On each rover upright, a suspension ball joint has to stand clear of the aluminium so that the arm can tilt. Design the piece in between.

Measured from the ball's centre along the bolt:
- The ball's spacer ends at 14 mm, in a flat face of 18.5 mm diameter with a 12 mm bore.
- The upright's flat face is at 24 mm. It is 7075 aluminium with an M12 thread on the same axis.
- An M12 bolt passes through everything and is tightened to 60 Nm.

The arm tilts up to 23° and swings 26° each way. Its jam nut then comes within 15 mm of the bolt's axis. The worst load is 2 kN sideways at the ball's centre, with 2.2 kN pulling the ball away from the upright. Expect rain and grit. Quantity: 96 a year.

This is a spacer that must never rock. Tightening to 60 Nm gives about 60 / (0.2 × 0.012) = 25 kN of clamp, of which the pull on the ball leaves 22.8. The side load tips the joint with 2 kN × 24 mm = 48 Nm.

A foot of 24 mm diameter then opens only at about 86 Nm. When tightened it presses the aluminium with 75 MPa, where a 20 mm foot would give about 127. It stays 3 mm clear of the jam nut.

The foot is cylindrical for 3 mm, then tapers to 20 mm, just wider than the ball's spacer. Height is 10 mm and the bore 12.2 mm, a close fit on the bolt.

The small end sees about 164 MPa. Mild steel would carry that, but tempered 42CrMo4 keeps its faces flat through repeated tightening. The post is turned, drilled and parted off from bar, then faced and zinc plated against rust.

The model, in build123d:

```python
"""Ball post. z = 0 is the foot, on the upright's face, and z points to the ball.

TURNED also lists the rover's other turned pieces, such as the hub case and its bearing seat; they are not built here.
"""

from build123d import *

WHEEL_PILOT = 60
PIVOT_HALF = 92
ARM = 198
TUBE_D, TUBE_WALL, TUBE_START, BUNG_COLLAR = 25, 3, 30, 4
BUNG_D = TUBE_D - 2 * TUBE_WALL - 0.3
BALL_W = 28
CASE_D = 108
WEB_OUT = 58
CASE_END = 100
BEARING_BORE, BEARING_D, BEARING_W, BEARING_Z = 35, 72, 27, 62  # bearing 3207
SEAL_BORE = 45
SEAL_D = 62
BEARING_END, BEARING_SEAT = BEARING_Z + BEARING_W, BEARING_D - 0.025  # N6, for a bearing with C3 play
CASE_IN = WEB_OUT + 0.2  # the case stands off the web, so that its screws clamp the outer ring
HUB_FACE, HUB_FLANGE_D, HUB_FLANGE_T, HUB_NUT_Z = 139, 136, 12, 115
HORN_OUT = 68
POST_H = PIVOT_HALF - BALL_W / 2 - HORN_OUT
SPLINE_BORE = 21
SHAFT_D = 25
SHAFT_FIT = SHAFT_D - 0.03
SPLINE_RELIEF = 6
STUB_IN = 23
YOKE_L = 50
TIE_D = 18
TIE_START = 28
ROD_D = 16
ROD_IN = -25
ROD_OUT = 209
BATTERY = (130, 190, 170)
BATTERY_POST_D = 16
BATTERY_POST_L = BATTERY[2] - 1
SPACER_D = 12
SPACER_L = 16
TURNED = {
    "Wishbone leg": ([(TUBE_D - 2, 0), (TUBE_D, 1), (TUBE_D, ARM - 2 * TUBE_START - 1), (TUBE_D - 2, ARM - 2 * TUBE_START)], []),
    "Wishbone bung": ([(TUBE_D - 2, 0), (TUBE_D, 1), (TUBE_D, BUNG_COLLAR), (BUNG_D, BUNG_COLLAR), (BUNG_D, 23), (BUNG_D - 2, 24)], []),
    "Tie rod": ([(TIE_D - 2, 0), (TIE_D, 1), (TIE_D, ARM - 2 * TIE_START - 1), (TIE_D - 2, ARM - 2 * TIE_START)], []),
    "Ball post": ([(24, 0), (24, 3), (20, POST_H)], [(12.2, 0), (12.2, POST_H)]),
    "Push rod": ([(ROD_D - 2, ROD_IN), (ROD_D, ROD_IN + 1), (ROD_D, ROD_OUT - 0.5), (ROD_D - 1, ROD_OUT)], []),
    "Spacer": ([(SPACER_D - 1, 0), (SPACER_D, 0.5), (SPACER_D, SPACER_L - 0.5), (SPACER_D - 1, SPACER_L)], []),
    "Battery post": ([(BATTERY_POST_D - 1, 0), (BATTERY_POST_D, 0.5), (BATTERY_POST_D, BATTERY_POST_L - 12), (BATTERY_POST_D - 6, BATTERY_POST_L)], []),
    "Hub case": ([(CASE_D - 2, CASE_IN), (CASE_D, CASE_IN + 1), (CASE_D, CASE_END - 10), (CASE_D - 20, CASE_END)],
                 [(BEARING_D + 2, CASE_IN), (BEARING_SEAT, CASE_IN + 1), (BEARING_SEAT, BEARING_END), (SEAL_D, BEARING_END), (SEAL_D, CASE_END - 1), (SEAL_D + 1, CASE_END)]),
    "Wheel hub": ([(BEARING_BORE - 2, BEARING_Z + 0.5), (BEARING_BORE + 0.01, BEARING_Z + 1.5), (BEARING_BORE + 0.01, BEARING_END), (SEAL_BORE - 1, BEARING_END),
                   (SEAL_BORE, BEARING_END + 1), (SEAL_BORE, CASE_END + 3), (58, CASE_END + 10), (58, HUB_FACE - HUB_FLANGE_T - 3), (64, HUB_FACE - HUB_FLANGE_T),
                   (HUB_FLANGE_D - 2, HUB_FACE - HUB_FLANGE_T), (HUB_FLANGE_D, HUB_FACE - HUB_FLANGE_T + 1), (HUB_FLANGE_D, HUB_FACE - 1),
                   (HUB_FLANGE_D - 2, HUB_FACE), (WHEEL_PILOT - 0.2, HUB_FACE), (WHEEL_PILOT - 0.2, HUB_FACE + 5), (WHEEL_PILOT - 2, HUB_FACE + 6)],
                  [(SHAFT_D + 2, BEARING_Z + 0.5), (SHAFT_D, BEARING_Z + 1.5), (SHAFT_D, BEARING_Z + SPLINE_RELIEF), (SPLINE_BORE, BEARING_Z + SPLINE_RELIEF + 2),
                   (SPLINE_BORE, HUB_NUT_Z), (44, HUB_NUT_Z), (44, HUB_FACE + 5), (46, HUB_FACE + 6)]),
    "Stub axle": ([(SHAFT_D - 2, STUB_IN), (SHAFT_FIT, STUB_IN + 1), (SHAFT_FIT, YOKE_L - 0.8), (SHAFT_D + 1.5, YOKE_L), (SEAL_BORE - 1, YOKE_L), (SEAL_BORE, YOKE_L + 0.5),
                   (SEAL_BORE, BEARING_Z - 1), (SEAL_BORE - 1, BEARING_Z), (SHAFT_D + 1.5, BEARING_Z), (SHAFT_FIT, BEARING_Z + 0.8), (SHAFT_FIT, HUB_NUT_Z - 6),
                   (16, HUB_NUT_Z - 3.5), (16, HUB_NUT_Z + 24.5), (13, HUB_NUT_Z + 26)], []),
}


def spun(outline, mode=Mode.ADD):
    """Revolves an outline of (diameter, z) about z."""
    with BuildSketch(Plane.XZ) as half:
        Polygon(*[(d / 2, z) for d, z in outline], align=None)
    revolve(half.sketch, Axis.Z, mode=mode)


def turned_blank(name):
    outside, inside = TURNED[name]
    spun(outside + (inside[::-1] or [(0, outside[-1][1]), (0, outside[0][1])]))


with BuildPart() as post:
    turned_blank("Ball post")

result = post.part
```
